Glue under up to 6 bar flows through this body to a dispensing needle, past a plunger that opens and shuts it. Heights count from the body's lower end, and everything sits on one axis.

- Clamp ring, bore 24.1, from height 24 to 40.
- Plunger, 4 mm, from height 6 when shut, out through the top; it opens 5 mm downward.
- Lip seal 9 x 4 mm, its upper side at height 12, held from below by the nozzle.
- Nozzle with M10 x 1 spigot, 8 mm long, and an O-ring 10 x 1.5 under its shoulder.
- Packing 8 x 6 mm, inserted from the top, around the plunger.
- Yoke of an air cylinder on the top face at height 98, two M3 screws at ±8 mm.
- Hose elbow on the left at height 69: stud M8 x 1, 6 mm long, with a face seal.

The glue is silicone; the body is cleaned with solvent and wiped. Quantity: 300 a year.

Apart from the hose inlet and two screw holes everything lies on one axis, so I turn the body from 24 mm bright bar in 6061-T6, 98 mm long. The bar's diameter is also the clamping diameter. Pressure hardly matters: the wall round the glue is over 8 mm thick except at the inlet.

The bores step down from below. The M10 x 1 thread comes first, then a 9 mm pocket that ends at height 12, then a chamber of 7.5 mm. The step from 9 to 7.5 mm is the shoulder against which the nozzle holds the lip seal. Round the 4 mm plunger the chamber leaves 32 mm² for the glue. A recess 13.5 mm wide and 1.2 mm deep in the lower face squeezes the O-ring by 20 per cent.

The chamber stops at height 82. Above it the plunger runs through a 4.1 mm hole, and the packing sits in an 8 mm pocket in the top. The inlet gets a milled flat, 16 mm high, so that the elbow's seal has a plane face.

The part in build123d (millimetres):

```python
"""Valve body."""

from build123d import *

G18, G14 = 9.73, 13.16  # ISO 228 pipe threads G1/8 and G1/4
PITCH = {3: 0.5, 4: 0.7, 5: 0.8, 6: 1, 8: 1.25, 10: 1.5, 12: 1.25, 30: 1.5, G18: 0.907, G14: 1.337}
TAP_DRILL = {3: 2.5, 4: 3.3, 5: 4.2, 6: 5, 8: 6.8, 10: 8.5, 12: 10.8, 30: 28.5, G18: 8.8, G14: 11.8}
BODY_D, BODY_Z, CHAMBER_D, CHAMBER_TOP, INLET_Z, INLET_FLAT = 24, (506, 604), 7.5, 588, 575, 10.5
SPIGOT_L = 8
NOZZLE_GLAND, STEM_GLAND = (13.5, 1.2), (8, 6)  # diameter and depth, for an O-ring 10 x 1.5 and a packing that is longer than the stroke
SPOOL_SEAL = (9, 4)
PLUNGER_D = 4
YOKE_SCREWS = [(0, -8), (0, 8)]
CUT = Mode.SUBTRACT
ORIGIN = [(0, 0)]
WAY = {"+x": (1, 0, 0), "-x": (-1, 0, 0), "+y": (0, 1, 0), "-y": (0, -1, 0), "+z": (0, 0, 1), "-z": (0, 0, -1)}


def on(side, level, points=ORIGIN, frame=Location()):
    """Places on the face that looks toward side, their z pointing out of it."""
    k = "xyz".index(side[1])
    return [frame * Plane((*p[:k], level, *p[k:]), (0, 1, 0) if k == 0 else (1, 0, 0), WAY[side]).location for p in points]


def both(half):
    return (-half, half)


def outline(points):
    """A face through (x, y) or (x, y, corner radius)."""
    face = Face(Wire.make_polygon([p[:2] for p in points]))
    for x, y, radius in (p for p in points if len(p) == 3):
        face = face.fillet_2d(radius, [face.vertices().sort_by_distance((x, y, 0))[0]])
    return face


def block(x, y, z, mode=Mode.ADD):
    with Locations((sum(x) / 2, sum(y) / 2, sum(z) / 2)):
        Box(abs(x[1] - x[0]), abs(y[1] - y[0]), abs(z[1] - z[0]), mode=mode)


def turned(profile, mode=Mode.ADD):
    """Revolves (radius, z) points about Z."""
    revolve(Plane.XZ * outline(profile), Axis.Z, mode=mode)


def boss(places, d, height):
    with Locations(*places):
        Cylinder(d / 2, height, align=(Align.CENTER, Align.CENTER, Align.MIN))


def drill(places, d, depth):
    with Locations(*places):
        Cylinder(d / 2, depth, align=(Align.CENTER, Align.CENTER, Align.MAX), mode=CUT)


def tap(places, d, depth):
    """A blind thread, drilled two pitches deeper."""
    drill(places, d, depth)
    drill(places, TAP_DRILL[d], depth + 2 * PITCH[d])


length, inlet = BODY_Z[1] - BODY_Z[0], INLET_Z - BODY_Z[0]
with BuildPart() as p:
    boss(on("+z", 0), BODY_D, length)
    chamfer(p.edges().filter_by(GeomType.CIRCLE), 0.5)
    drill(on("-z", 0), CHAMBER_D, CHAMBER_TOP - BODY_Z[0])
    turned([(0, CHAMBER_TOP - BODY_Z[0]), (CHAMBER_D / 2, CHAMBER_TOP - BODY_Z[0]), (0, CHAMBER_TOP - BODY_Z[0] + 0.3 * CHAMBER_D)], CUT)
    drill(on("-z", 0), SPOOL_SEAL[0], SPIGOT_L + SPOOL_SEAL[1])
    drill(on("-z", 0), 10, SPIGOT_L + 1)  # M10 x 1
    drill(on("-z", 0), *NOZZLE_GLAND)
    drill(on("+z", length), PLUNGER_D + 0.1, 20)
    drill(on("+z", length), *STEM_GLAND)
    tap(on("+z", length, YOKE_SCREWS), 3, 7)
    block((-BODY_D, -INLET_FLAT), both(BODY_D), (inlet - 8, inlet + 8), CUT)
    drill(on("-x", -INLET_FLAT, [(0, inlet)]), 8, INLET_FLAT - 2)  # M8 x 1
    drill(on("-x", -INLET_FLAT, [(0, inlet)]), 7, INLET_FLAT)

result = p.part
```
